The last piece of a 10 kg robot arm carries the tool, by the ISO 9409-1-50-4-M6 pattern: 63 outside, a 31.5 centring recess, four M6 on a 50 circle and a 6 mm dowel. Measured from the plane where it meets the last joint, the tool's face is at 40 mm; the joint enters it with a spigot 61.88 across and 9.5 long, which has eight M3 threads pointing outward at 5 mm, and a 10 mm wide rubber band must cover the screws' heads against coolant. The joint's peak torque is 36 N m; four thin wires and a 3 mm hose pass through to the tool, four more wires come back from it to an M8 socket, 8 mm long, in the side, and 100 flanges are made a year.

Nearly every surface is round about one axis, so the flange is turned from 6061-T6 bar and then drilled.

At the joint's end a 62 mm bore slips over the spigot. The wall there is 3 mm thick: the M3 countersinks take 2 mm and leave 1 mm under the heads. At 36 N m each of the eight screws carries 36 / 0.031 / 8 = 145 N. The outside steps down to 68 over the first 10 mm, a seat for the rubber band.

The tool's end is a 12 mm thick plate, which gives the M6 screws a thread of twice their diameter in aluminium. A 24 mm hole passes the wires and hose. Only the last 8 mm is turned to the standard's 63; the body stays at 70.

Between the two ends lies a chamber 58 across and 18 long, where the wires branch. The M8 hole enters at its middle, 19 from the joint, through a 6 mm wall that holds the socket's thread.

The model, in build123d:

```python
"""Tool flange."""

from collections import namedtuple
from itertools import groupby
from math import cos, radians, sin
from types import SimpleNamespace as Sizes
from build123d import *

PITCH = {2.5: 0.45, 3: 0.5, 4: 0.7, 5: 0.8, 6: 1, 8: 1.25, 10: 1.5, 16: 2, 18: 1, 19: 1, 22: 1}
CLEAR = {2.5: 2.9, 3: 3.4, 4: 4.5, 5: 5.5, 6: 6.6, 10: 11}
FLANGE_ON = 94
SEAM = 0.5
LIGHT = Sizes(name="Small", shaft=17, flat=7.4, bore=13, tube=12, tube_end=11.5, way=10, race=26, race_w=5, brake=38, brake_pcd=32, m=2.5, post_pcd=45, post=20, board=62, ring=38, inner_ring=24, lead=4, grip=2.8, bus_r=21.7, motor_r=24.4)


def joint_sizes(**given):
    """One size of joint. Housing levels count from the side port's axis, cartridge levels from the gear's output face."""
    j = Sizes(**given)
    j.face = j.front - 1.5
    j.ledge = j.face - j.gear_seat - j.can_flange
    j.mouth = j.gear_d + 0.4
    j.stack_top = -j.gear_l - 1.5 - j.winding
    j.stack_end = j.stack_top - j.stack
    j.can_floor = j.stack_end - j.winding - 2
    j.can_end = j.can_floor - j.hub.race_w - 1.5
    j.board_z = j.can_end - j.hub.post
    j.wave_end = -j.gear_l + j.hub.race_w + 3
    j.post_top = j.face + j.board_z - 1.6 - j.cap_post
    return j


WRIST_PORT = Sizes(d=70, seat=68, bore=62, depth=10, m=3, n=8, screw=8)
HAND = joint_sizes(
    name="Hand", d=72, front=53.5, rear=40, cap=63, slant=0, port=48.5, port_d=70, port_way=58, takes=WRIST_PORT, gives=WRIST_PORT,
    wall=3.5, hub=LIGHT, size=14, gear_d=66, gear_t=7, gear_seat=17, gear_l=35, gear_pcd=60, gear_m=2.5, gear_n=8, gear_screw=16, ledge_h=8,
    out_d=40, out_pcd=30, out_m=3, out_n=8, out_screw=12, web=6, roller=12, wave=6,
    stator=50, stack=14, winding=4, gap_d=35, magnet=26, rim=1.6, can=54, can_flange=3, lead_r=21.5, cap_post=20, roof=2)
FLANGE_D, FLANGE_PCD, FLANGE_PILOT, FLANGE_WAY, SOCKET_Z = 63, 50, 31.5, 24, 19
FLANGE_L = FLANGE_ON - HAND.front - SEAM
UP = (Align.CENTER, Align.CENTER, Align.MIN)
X = Vector(1, 0, 0)
Z = Vector(0, 0, 1)
Bore = namedtuple("Bore", "at along d depth kind", defaults=["plain"])  # kind: plain, tapped, blind (tapped), reamed or sunk


def frame(origin=(0, 0, 0), z=Z, x=None):
    return Location(Plane(origin, x_dir=x, z_dir=z))


def ring(pcd, count, start=None):
    """Points on a bolt circle, half a pitch off the x axis unless a start is given."""
    first = 180 / count if start is None else start
    return [(pcd / 2 * cos(radians(first + 360 * k / count)), pcd / 2 * sin(radians(first + 360 * k / count))) for k in range(count)]


def outline(points, plane=Plane.XY):
    with BuildSketch(plane) as sketch:
        with BuildLine():
            Polyline(*points, close=True)
        make_face()
    return sketch.sketch


def chamfered(profile):
    """Corners (diameter, z) or (diameter, z, chamfer) as points (radius, z)."""
    corners, points = [Vector(c[0] / 2, c[1]) for c in profile], []
    for k, corner in enumerate(corners):
        if len(profile[k]) == 2:
            points.append(corner)
        else:
            points += [corner + (corners[n % len(corners)] - corner).normalized() * profile[k][2] for n in (k - 1, k + 1)]
    return [(p.X, p.Y) for p in points]


def half_section(profile):
    return outline(chamfered(profile), Plane.XZ)


def drill(holes):
    """Cuts holes in the part that is being built."""
    for (d, depth, kind), alike in groupby(holes, lambda h: h[2:]):
        with Locations(*[frame(h.at, h.along) for h in alike]):
            Cylinder(d / 2, depth, align=UP, mode=Mode.SUBTRACT)
            if kind == "blind":
                Cylinder((d - PITCH[d]) / 2, depth + 2 * PITCH[d], align=UP, mode=Mode.SUBTRACT)
            if kind == "sunk":
                Cone(sink(d) / 2, d / 2, (sink(d) - d) / 2, align=UP, mode=Mode.SUBTRACT)


def sink(hole):
    """Countersink that takes an ISO 10642 head 0.3 below the surface; on other holes it is 1 deep."""
    return next((2.24 * m + 0.6 for m, d in CLEAR.items() if d == hole), hole + 2)


def down(points, z, d, depth, kind="plain"):
    return [Bore((x, y, z), -Z, d, depth, kind) for x, y in points]


def radial(port, face, d):
    """Places on a diameter d for the screws of a coupling, z outward; face: the port's mouth, z into the port."""
    return [face * frame((x, y, port.depth / 2), (x, y, 0), Z) for x, y in ring(d, port.n)]


def way(place, direction=Z):
    return (place * Pos(direction)).position - place.position


def port_holes(port, face=Location()):
    return [Bore(p.position, -way(p), CLEAR[port.m], (port.seat - port.bore) / 2 + 1, "sunk") for p in radial(port, face, port.seat)]


def port_profile(port, z=0, into=1):
    """From the floor of a port's bore, round its mouth, to the end of the band's seat."""
    floor = z + into * port.depth
    return [(port.bore, floor), (port.bore, z, 0.4), (port.seat, z), (port.seat, floor), (port.d, floor)]


FLANGE_SCREWS, FLANGE_DOWEL = ring(FLANGE_PCD, 4), ring(FLANGE_PCD, 1, 90)
FLANGE_PROFILE = [*port_profile(WRIST_PORT), (WRIST_PORT.d, FLANGE_L - 8, 1), (FLANGE_D, FLANGE_L - 8), (FLANGE_D, FLANGE_L, 0.5), (FLANGE_PILOT, FLANGE_L, 0.4), (FLANGE_PILOT, FLANGE_L - 6),
                  (FLANGE_WAY, FLANGE_L - 6), (FLANGE_WAY, FLANGE_L - 12, 1), (58, FLANGE_L - 12), (58, WRIST_PORT.depth)]
FLANGE_HOLES = port_holes(WRIST_PORT) + down(FLANGE_SCREWS, FLANGE_L, 6, 12, "tapped") + down(FLANGE_DOWEL, FLANGE_L, 6, 12, "reamed") + [Bore((-WRIST_PORT.d / 2, 0, SOCKET_Z), X, 8, 7, "tapped")]
profile = FLANGE_PROFILE
holes = FLANGE_HOLES

with BuildPart() as piece:
    revolve(half_section(profile), Axis.Z)
    drill(holes)

result = piece.part
```
